At the rear, a simulator's cabin frame hangs from its roof rails by one bolt on each side. This piece connects the frame to that bolt. Datum: the outer face of the side frame, at the joint where two 60 × 30 tubes meet, their 30 mm sides across the cabin.

A steel spacer, 40 mm in diameter, bears on your outer end 60 mm from the datum. Beyond it, the rail's inner face is at 85 mm. An M16 × 60 bolt enters from outside and reaches 23 mm into your piece. It is tightened to 170 N m, and the joint must hold by friction.

If only two of the four bolts carry, each takes 2.4 kN downward at 1.5 g. Indoors; 12 a year.

Solid round bar in S235, 50 mm in diameter and 60 mm long, does all of this. The diameter gives the 40 mm spacer a full seat and still fits on the 60 mm wide tube joint, so the weld runs all round and ties both tubes together.

The M16 thread is 34 mm deep for a bolt that enters 23 mm, so the bolt can't bottom before it clamps. At 170 N m it clamps with about 53 kN. With friction of 0.15 that holds 8 kN against the 2.4 kN load. Bending at the weld is 2.4 kN × 85 mm = 204 N m, only 17 MPa in the bar.

Sawing and tapping are all it needs. The outer face is masked when the frame is painted, because paint under the spacer would creep and let the bolt go slack.

The model, in build123d:

```python
"""Hanger block. The outer end is at z = 0 and z points outward, so the brief's datum is at z = -60."""

from collections import namedtuple
from build123d import *

HIGH = (Align.CENTER, Align.CENTER, Align.MAX)
Section = namedtuple("Section", "w h wall r")  # w lies in the plane of the mitres
T60X30 = Section(60, 30, 3, 6)
HANGER_HALF = 465
RING_Y = 410
RING_OUTER_Y = RING_Y + T60X30.h / 2
STUB_FLANGE = 20
HANGER_BLOCK_D = 50
HANGER_BLOCK_L = HANGER_HALF + STUB_FLANGE - RING_OUTER_Y

with BuildPart() as block:
    Cylinder(HANGER_BLOCK_D / 2, HANGER_BLOCK_L, align=HIGH)
    Hole(8, 34)  # M16

result = block.part
```
